Two of these sit on top of each motor, one behind the other with their middles 37 apart, and bring a 6 mm lead out through a sealed joint. Take the flat seat and the cap's middle as datum, x forward, y left.

M2 threads in the seat lie at (9.4, 8.2) and (-9.4, -8.2); the screws are 10 long and may enter 3.5. The seat is flat to 10.6 either side of the middle. Wires come up through it, at the rear by a round-ended slot of 12 x 5 in the middle, in front by one of 3.4 x 6.6 at (-7.95, -0.3). The front cap also covers an earth screw at (-6.9, 6.1), 3.9 high, on a washer 6 across. Height is limited to 16.

The rear lead must pass beside the front cap. Each lead carries a crimped ferrule with a flange of 11.6 x 8.8 x 0.8 and a barrel 7 across, 3 long in all. It must take a 50 N pull and not twist. A rubber bush seals the lead; allow it 1.15 between your wall and the flange.

Expect water jets, 100 °C and mains wires inside. 40,000 a year.

One moulding for both places saves a mould, so the lead leaves each cap at the same slant, 37.5° to the right. From the rear cap it then clears the front one by 2 to 3 mm.

PA6-GF30 in a flame-retardant grade suits the heat and the mains wires. The cap is 24 x 22 x 12.3 with 1.85 walls. The window for the lead is 7.8 wide and open down to the rim, so the core forms it without a slide.

Behind the wall stands a notched rib. The ferrule's flange lies between bush and rib with 0.09 of play at its foot and, through the rib's draft, 0.01 at its top, close under the roof, so the lead can't slide, tilt or turn. At 11.6 wide it can't follow a pull through the window.

The rim has a rebate 1 wide and 0.9 deep for a gasket, which is squeezed until the rim itself meets the seat. Two corners are sunk to 6.8, so the 10 mm screws enter 3.2.

CAD program (CadQuery, mm):

```python
"""Cable cap."""

import math
import cadquery as cq

EDGE_R = 0.6
CORE_DRAFT = 3
CLEAR = {2: 2.3, 2.5: 2.8, 3: 3.3}
CAP_L, CAP_W, CAP_H, CAP_EDGE_R = 24, 22, 12.3, 0.25
CAP_WALL, CAP_ROOF, CAP_DRAFT, CAP_ROOM_R = 1.85, 1.5, 1.5, 0.9
OUTLET_ANGLE = -37.5
OUTLET_AT = (6.5, -4)  # the middle of the slanted face
OUTLET_Z = 6.3
CAP_SCREW_AT = (9.4, 8.2)
CAP_RECESS = (5.3, 6)
CAP_RECESS_R, CAP_LEDGE = 3, 6.8
GASKET_W = 1
GASKET_GAP = 0.9
WINDOW_R = 3.9
BUSH_IN = 1.15
FERRULE_D = 7
FERRULE_L = 3
FERRULE_FLANGE, FERRULE_PLAY = (11.6, 8.8, 0.8), 0.1  # across, high, thick
CAP_RIB_T, CAP_RIB_DRAFT = 1, 0.5  # behind the ferrule's flange
FERRULE_IN = CAP_WALL + BUSH_IN


def polar(radius, angle):
    return radius * math.cos(math.radians(angle)), radius * math.sin(math.radians(angle))


def lean(height, angle):
    return height * math.tan(math.radians(angle))


CAP_SCREWS = [(i * CAP_SCREW_AT[0], i * CAP_SCREW_AT[1]) for i in (-1, 1)]
OUTLET = cq.Plane((*OUTLET_AT, 0), (*polar(1, OUTLET_ANGLE + 90), 0), (*polar(1, OUTLET_ANGLE), 0))  # the slanted face, y up, z out


def cap_outline(inset=0.0):
    dx, dy = polar(CAP_L / 2 - inset, OUTLET_ANGLE)
    return (
        cq.Sketch()
        .rect(CAP_L - 2 * inset, CAP_W - 2 * inset)
        .push([(OUTLET_AT[0] + dx, OUTLET_AT[1] + dy)])
        .rect(CAP_L, 2 * CAP_L, OUTLET_ANGLE, mode="s")
        .reset()
        .vertices()
        .fillet(EDGE_R)
        .reset()
    )


def cap_corners(grown=0.0):
    """The two corners that are sunk for the screws."""
    return (
        cq.Sketch()
        .push([(i * CAP_L / 2, i * CAP_W / 2) for i in (-1, 1)])
        .rect(2 * (CAP_RECESS[0] + grown), 2 * (CAP_RECESS[1] + grown))
        .reset()
        .vertices()
        .fillet(CAP_RECESS_R + grown)
        .reset()
    )


def cap_inside(grown=0.0):
    inside = cap_outline(CAP_WALL + CAP_ROOM_R).face(cap_corners(CAP_ROOF + CAP_ROOM_R), mode="s")
    rim = inside.reset().wires().val()
    return cq.Sketch().face(rim.offset2D(CAP_ROOM_R + grown, "arc")[0])  # rounds its corners


def arch(radius, splay=0.0, inset=0.0):
    """An opening round the cable, down to the cap's rim."""
    return (
        cq.Workplane(OUTLET)
        .workplane(offset=-inset)
        .moveTo(-radius, OUTLET_Z)
        .threePointArc((0, OUTLET_Z + radius), (radius, OUTLET_Z))
        .lineTo(radius + splay, 0)
        .lineTo(-radius - splay, 0)
        .close()
    )


def cap_room():
    """A rib with a notch for the ferrule's barrel crosses it. The flange lies between rib and wall, flat under the roof: the lead can't slide, tilt or turn."""
    deep, rib_at = CAP_H - CAP_ROOF, FERRULE_IN + FERRULE_FLANGE[2] + FERRULE_PLAY
    slope = lean(deep - GASKET_GAP, CAP_RIB_DRAFT)
    splay = lean(OUTLET_Z, CORE_DRAFT)
    rib = (
        cq.Workplane(cq.Plane(OUTLET.origin, OUTLET.zDir * -1, OUTLET.xDir))
        .polyline([(rib_at, GASKET_GAP), (rib_at + CAP_RIB_T, GASKET_GAP), (rib_at + CAP_RIB_T + slope, deep), (rib_at - slope, deep)])
        .close()
        .extrude(CAP_L, both=True)
    )
    return (
        cq.Workplane("XY")
        .placeSketch(cap_inside())
        .extrude(deep, taper=CAP_DRAFT)
        .edges(">Z")
        .fillet(CAP_ROOM_R / 2)
        .cut(rib)
        .union(arch(FERRULE_D / 2 + FERRULE_PLAY, splay, FERRULE_IN).extrude(-FERRULE_L))
        .union(arch(WINDOW_R, splay).extrude(-FERRULE_IN))
        .union(cq.Workplane("XY").placeSketch(cap_inside(GASKET_W)).extrude(GASKET_GAP))  # the gasket's rebate
    )


top = cq.Workplane("XY", origin=(0, 0, CAP_H))
recesses = top.placeSketch(cap_corners()).extrude(CAP_LEDGE - CAP_H, taper=CAP_DRAFT)

cap = (
    cq.Workplane("XY")
    .placeSketch(cap_outline())
    .extrude(CAP_H, taper=CAP_DRAFT)
    .edges(">Z")
    .fillet(CAP_EDGE_R)
    .cut(recesses)
    .cut(cap_room())
    .copyWorkplane(cq.Workplane("XY", origin=(0, 0, CAP_H)))
    .pushPoints(CAP_SCREWS)
    .hole(CLEAR[2])
)

result = cap
```
